Three battery packs ride side by side in the nose of a small aircraft, and they need a holder that keeps them from sliding forward or back. Two are 27 mm wide and one 12 mm; all are 150 mm long and 58 mm high, with edges rounded to 3 mm, 1.2 kg together.

Take the middle of the packs on the flat deck as the datum. The deck has M3 clearance holes 51 mm to each side and 25 mm aft, and an 88 x 85 mm opening under the packs. Two 16 mm straps come up beside the packs, 53 mm ahead and 61 mm aft, and hold them down. The packs' leads leave the aft end 45 to 55 mm above the deck and must not rub on an edge. The aircraft is tail-heavy, so this part should also bring at least 250 g to the nose. It sees 4 g and damp air. Make 20 a year.

The load alone would allow a very thin part: 1.2 kg at 4 g is 47 N. The ballast decides instead. In 2.5 mm steel the cradle weighs about 290 g; the same shape in aluminium would weigh 100 g and leave the nose short.

It is one laser-cut blank with both ends bent up. The ends stand 150.6 mm apart inside, which leaves 0.6 mm for the packs. They are 30 mm high, so the leads pass at least 15 mm above the aft edge. The floor is 66 mm wide, exactly the three packs, so the straps come up close beside them, and it bridges the opening in the deck.

Two ears reach out to the M3 holes, clear of both straps. The part is tumbled to take the burrs off before it meets soft battery sleeves, then zinc plated against damp.

CAD program (CadQuery, mm):

```python
"""Battery cradle. Its ends stop the packs fore and aft. It is of steel, because the nose wants the weight."""

import cadquery as cq

CLEAR = {2.2: 2.5, 2.5: 2.9, 3: 3.4, 4: 4.5, 5: 5.5, 6: 6.6}  # clearance holes
BATTERY = (27, 150, 58)
IGNITION_PACK = (12, 150, 58)
CRADLE_THICK, CRADLE_END, CRADLE_EAR, CRADLE_SCREWS = 2.5, 30, 20, [(x, 25) for x in (-51, 51)]

CRADLE = (2 * BATTERY[0] + IGNITION_PACK[0], BATTERY[1] + 2 * CRADLE_THICK + 0.6)
CRADLE_EARS = (CRADLE_SCREWS[1][0] - CRADLE_SCREWS[0][0] + 2 * 6, CRADLE_EAR)

# A sheet that is bent up at both sides, at a radius of one thickness
inside = (
    cq.Workplane("XY", origin=(0, 0, CRADLE_THICK))
    .box(2 * CRADLE[0], CRADLE[1] - 2 * CRADLE_THICK, 2 * CRADLE_END, centered=(True, True, False))
    .edges("|X and <Z")
    .fillet(CRADLE_THICK)
)
channel = (
    cq.Workplane("XY")
    .box(*CRADLE, CRADLE_END, centered=(True, True, False))
    .edges("|X and <Z")
    .fillet(2 * CRADLE_THICK)
    .cut(inside)
)

ears = (
    cq.Workplane("XY", origin=(0, CRADLE_SCREWS[0][1], 0))
    .box(*CRADLE_EARS, CRADLE_THICK, centered=(True, True, False))
    .edges("|Z")
    .fillet(4)
)
holes = cq.Workplane("XY").pushPoints(CRADLE_SCREWS).circle(CLEAR[3] / 2).extrude(CRADLE_THICK)

cradle = channel.union(ears).cut(holes)

result = cradle
```
